A motor bolts to the upright wall of a folded steel base. The bend at the wall's foot would foul the motor's lower edge, and this part prevents that.

Measured from the motor's axis:
- Motor face 42 mm square, up to 42.3 mm; pilot 22 mm in diameter and 2 mm high; four M3 screws on a 31 mm square.
- Wall 1.2 mm thick. The deck's top lies 21.5 mm below the axis, and the inside bend radius is 1.2 to 1.6 mm.
- The pilot must still locate in the wall by at least 1 mm.
- The screws' clamping passes through this part.
- Dry indoor use, 600 a year.

The worst case is a 42.3 mm motor in a 1.6 mm bend. The motor's edge is then 0.35 mm above the deck, where the bend stands 1.6 − √(1.6² − 1.25²) = 0.6 mm out from the wall. A thickness of 0.8 mm clears it and leaves 1.2 mm of pilot, the full thickness of the wall.

The shim must not touch the bend either. At 40 mm square its lower edge is 1.5 mm above the deck, practically at the end of even the largest bend.

It is laser-cut from 5052 sheet, which needs no tool. The 22.2 mm centre hole hangs it on the pilot during assembly, and four 3.4 mm holes pass the screws. The corners are rounded to 3 mm.

The model, in build123d:

```python
"""Motor shim. Sits on the motor's pilot, between its face and the wall."""

from build123d import *

MOTOR_HOLES = 31
SHIM_W, SHIM_T, SHIM_CORNER = 40, 0.8, 3  # keeps a motor of up to 42.3 out of a bend of up to R1.6
PILOT_SLOT_W = 22.2
MOTOR_SCREW_HOLE = 3.4
CUT = Mode.SUBTRACT

with BuildPart() as shim:
    with BuildSketch():
        RectangleRounded(SHIM_W, SHIM_W, SHIM_CORNER)
        Circle(PILOT_SLOT_W / 2, mode=CUT)
        with GridLocations(MOTOR_HOLES, MOTOR_HOLES, 2, 2):
            Circle(MOTOR_SCREW_HOLE / 2, mode=CUT)
    extrude(amount=SHIM_T)

result = shim.part
```
